A brushed motor drives a small drone's rotor through a right-angle gear pair; this is the motor's gear.

- Motor shaft: 1.0 mm with a knurled end, 4.2 mm long from the motor's face, which is 9 mm from the rotor axis. Round the shaft a fixed boss, 2.5 mm across, stands 0.5 mm out from that face.
- Mating gear: an acetal crown gear with 45 teeth of module 0.3, pressure angle 20°, toothed between 6.6 and 7.5 mm from the rotor axis. Seen from the motor's axis, its teeth reach in to 1.35 mm and their roots lie at 2.1 mm.
- Reduction: 4.5 to 1.
- Torque 1.0 mN m at full throttle and 1.6 at most, at up to 42,000 rpm.
- No lubricant, and nothing to hold it on but the shaft.
- Four per aircraft, 800,000 a year.

The ratio fixes ten teeth. A plain ten-tooth gear is undercut at the root, so I shift the profile by 0.35 of a module, which thickens each tooth where it bends. The tip radius becomes 1.9 mm, 0.2 mm short of the mating roots, and the root radius 1.15 mm, again 0.2 mm clear.

At the motor's peak a tooth carries 1.6 / 1.5 = 1.1 N. That is little enough for moulded PA6, which also runs dry against acetal better than acetal on itself. Brass would need cutting, 800,000 times a year.

The bore is 0.99 mm, a light press on the plain shaft, and the knurl bites into the plastic. About 0.65 mm of wall remains under the teeth. The pinion is pressed on until it is 0.9 mm from the motor's face. At 3 mm long it then covers the whole toothed ring, with 0.6 mm over at the motor's end and 1.5 mm at the other. It mustn't be pushed home, where it would rub on the motor's boss: the gap there is 0.4 mm, and 0.3 mm of shaft is left at the far end, so the press needs a stop that holds its place to 0.2 mm either way.

The part in CadQuery (millimetres):

```python
"""Pinion."""

import math
import cadquery as cq

MOTOR_SHAFT_D = 1
MODULE = 0.3
PINION_TEETH = 10
PINION_SHIFT = 0.35
PRESSURE_ANGLE = 20
PINION_TIP_R = 1.9
PINION_ROOT_R = 1.15
PINION_LONG = 3
LIGHT_PRESS = 0.01


def tan(degrees):
    return math.tan(math.radians(degrees))


def polar(r, degrees):
    return r * math.cos(math.radians(degrees)), r * math.sin(math.radians(degrees))


PINION_BASE_R = MODULE * PINION_TEETH / 2 * polar(1, PRESSURE_ANGLE)[0]


def pinion_half_angle(r):
    """Half the angle, in radians, that a pinion tooth fills at radius r."""
    involute = lambda a: math.tan(a) - a
    at_pitch = (math.pi / 2 + 2 * PINION_SHIFT * tan(PRESSURE_ANGLE)) / PINION_TEETH
    return at_pitch + involute(math.radians(PRESSURE_ANGLE)) - involute(math.acos(min(PINION_BASE_R / r, 1)))


radii = (PINION_BASE_R, (PINION_BASE_R + PINION_TIP_R) / 2, PINION_TIP_R)
pitch = 360 / PINION_TEETH


def flank(tooth, side):
    return [polar(r, tooth * pitch + side * math.degrees(pinion_half_angle(r))) for r in radii]


def foot(tooth, side):
    return polar(PINION_ROOT_R, tooth * pitch + side * math.degrees(pinion_half_angle(PINION_ROOT_R)))


profile = cq.Workplane("XY").moveTo(*foot(0, -1))
for k in range(PINION_TEETH):
    base, middle, tip = flank(k, -1)
    far_base, far_middle, far_tip = flank(k, 1)
    profile = (
        profile.lineTo(*base)
        .threePointArc(middle, tip)
        .lineTo(*far_tip)
        .threePointArc(far_middle, far_base)
        .lineTo(*foot(k, 1))
        .lineTo(*foot(k + 1, -1))
    )

result = (
    profile.close()
    .moveTo(0, 0)
    .circle((MOTOR_SHAFT_D - LIGHT_PRESS) / 2)
    .extrude(PINION_LONG)
)
```
